A camera cradle of about 30 g tilts inside a robot's head. A motor shaft carries one side; this part is the bearing on the other. It also keeps the cradle from sliding off the motor's shaft, which has no screw. The datum is the outer face of the arm that it mounts on, and depth is inward along the tilt axis.

- Arm: a 9.7 mm hole through 4.8 mm of material, with pilot holes for 2.2 mm screws 10 mm to each side of the axis.
- Cradle: a flat cheek at depth 11.8 mm, with a round stub 6 mm in diameter and 6 mm long pointing toward the arm.
- It is put in from outside, after the cradle is in place.
- Motion: 45 degrees to and fro at 25 degrees/s, with no lubrication.
- Stop: to find its zero, the motor drives a finger on this cheek against a stop, with 0.028 N m and 21 mm from the axis.
- End play of the cradle: 0.2 to 0.6 mm.
- One per robot, 10,000 robots a year.

The cradle has to be in place before its bearing, so the bearing comes in from outside as a flanged sleeve. Acetal runs dry on the plastic stub, and the cradle's weight is only a fraction of a newton. Against the stop the motor makes 0.028 / 0.021 = 1.3 N, nearly all of it on this bearing, since the finger is beside it. Over 6 x 5 mm of stub that is 0.04 MPa, which is little for acetal.

The sleeve is 11.4 mm long below the flange and ends 0.4 mm short of the cheek. That is the end play, and it is what holds the cradle on the motor's shaft. The 6.3 mm bore supports the stub over about 5 mm and widens toward the flange, where nothing runs.

Outside, the sleeve is 9.5 mm in diameter, which leaves a wall of 1.6 mm. Its tip is tapered to find the arm's hole. The flange is 27 x 14 x 1.8 mm, just enough for the two screws. Injection moulding gives it in a simple tool, parted at the flange.

CAD program (FreeCAD, mm):

```python
"""Bush. z = 0 is the arm's outer face and z points outward, so depth is -z; the screws lie along y.

BUSH_X (that face) and CHEEK_X (the cheek) are measured along the tilt axis from the middle of the head.
Both lie on the same side of it; CHEEK_X is a plain distance, without the minus sign.
"""

import FreeCAD as App
import Part
from FreeCAD import Vector

SMALL_HOLE = 2.5
BUSH_X = -27
CHEEK_X = 15.2
STUB_D, STUB_L = 6, 6
BUSH_D, BUSH_PLAY, BUSH_FLANGE, BUSH_W, BUSH_SCREW, END_PLAY = 9.5, 0.3, 1.8, 14, 10, 0.4


def turned(points):
    """The solid of revolution about z with this outline of (radius, z)."""
    outline = [Vector(r, 0, z) for r, z in points]
    face = Part.Face(Part.makePolygon(outline + outline[:1]))
    return Part.makeSolid(face.revolve(Vector(0, 0, 0), Vector(0, 0, 1), 360))


length = -BUSH_X - CHEEK_X - END_PLAY
bore = (STUB_D + BUSH_PLAY) / 2

r = BUSH_W / 2
end = (2 * BUSH_SCREW + 7) / 2
y = end - r
slot = Part.Wire([
    Part.LineSegment(Vector(r, -y, 0), Vector(r, y, 0)).toShape(),
    Part.Arc(Vector(r, y, 0), Vector(0, end, 0), Vector(-r, y, 0)).toShape(),
    Part.LineSegment(Vector(-r, y, 0), Vector(-r, -y, 0)).toShape(),
    Part.Arc(Vector(-r, -y, 0), Vector(0, -end, 0), Vector(r, -y, 0)).toShape(),
])
bush = Part.Face(slot).extrude(Vector(0, 0, BUSH_FLANGE))
for screw_y in (-BUSH_SCREW, BUSH_SCREW):
    bush = bush.cut(Part.makeCylinder(SMALL_HOLE / 2, BUSH_FLANGE + 2, Vector(0, screw_y, -1)))
bush = bush.fuse(turned([(0, 0), (BUSH_D / 2, 0), (BUSH_D / 2, -4), (BUSH_D / 2 - 0.15, 0.4 - length), (BUSH_D / 2 - 0.4, -length), (0, -length)]))
bush = bush.cut(turned([(0, BUSH_FLANGE), (bore + 0.15, BUSH_FLANGE), (bore, STUB_L - length), (bore, -length), (0, -length)]))

result = bush.removeSplitter()
Part.show(result)
```
